When a toy box is unlatched, its lid should spring slightly open. This part does the pushing. Heights are above the ledge that it pushes on, with the lid shut; mm.

- A tube in the lid, 6 bore narrowing to 5.8 at the top, ends at a roof 14.8 up.
- A plate closes the tube below, from 2.7 to 4.6, with a 3.9 hole on the same axis.
- A coil spring, 4.6 outside and 3.8 inside, presses between the roof and the part. It needs 6 of length with the lid shut, and gives 3.8 N, falling to 2.2 N.
- The lid must be lifted 3.2 at this point, and the part must then stay captive.
- If a child presses the lid down, the spring must not be crushed.
- It is dropped into the upturned lid before the plate goes on.
- 100,000 a year, for 5,000 openings.

The plunger rubs in its hole at every opening, so it is acetal, which slides well unlubricated. It is round about its axis, so only its nose must point the right way, and a plain injection mould parted under the flange makes it.

The 3.6 mm shank has 0.3 mm of play in the plate's hole and ends in a rounded nose, since the ledge tilts as the lid lifts. A flange, 5.5 mm across and 1 mm thick, starts 7.8 mm above the nose. It lands on the plate after 7.8 − 4.6 = 3.2 mm, which ends the stroke and keeps the part in. The flange's top, at 8.8 mm, leaves the spring its 6 mm.

A 3.2 mm spigot runs up inside the coil and keeps it straight. Its tip stops 0.4 mm short of the roof. If the lid is pressed down, plastic meets plastic there before the spring is crushed.

CAD program (CadQuery, mm):

```python
"""Kick plunger."""

import cadquery as cq

WALL = 1.6
PLAY = 0.2  # between moulded pieces
BLEND = 0.4  # on the spigot's tip
LEAD_IN = 0.3
NEAR_PLINTH_Z = 105.7
ROOF_Z = NEAR_PLINTH_Z - WALL
TONGUE_Z = (87.6, 100.2)
BOLT_Z = (94, 100)
COVER_Z = (92, BOLT_Z[0] - PLAY / 2)
KICK_Z = TONGUE_Z[0] + 1.7
KICK_D = 3.6
KICK_STROKE = 3.2
KICK_SPARE = 0.4
KICK_FLANGE_D = 5.5
KICK_FLANGE_T = 1
KICK_SPRING_Z = COVER_Z[1] + KICK_STROKE + KICK_FLANGE_T
SPIGOT_D = 3.2


def outline(*corners):
    """A polygon; a corner is (u, v), or (u, v, radius) if it is rounded."""
    points = [corner[:2] for corner in corners]
    sketch = cq.Sketch().polygon(points + points[:1])
    for u, v, *radius in corners:
        if radius:
            sketch.reset().vertices(cq.NearestToPointSelector((u, v, 0))).fillet(radius[0])
    return sketch.reset()


def make_kick_plunger():
    """About z, with its round nose at the origin. The flange ends the stroke; the spigot guides the spring and keeps it from being crushed."""
    r, flange, spigot, lean = KICK_D / 2, KICK_FLANGE_D / 2, SPIGOT_D / 2, PLAY / 2
    seat, top = KICK_SPRING_Z - KICK_Z, ROOF_Z - KICK_SPARE - KICK_Z
    section = outline((0, 0), (r - lean, 0, r - 2 * lean), (r, seat - KICK_FLANGE_T), (flange, seat - KICK_FLANGE_T), (flange, seat, LEAD_IN),
                      (spigot, seat), (spigot - lean, top, BLEND), (0, top))
    return cq.Workplane("XZ").placeSketch(section).revolve(360, (0, 0, 0), (0, 1, 0))


result = make_kick_plunger()
```
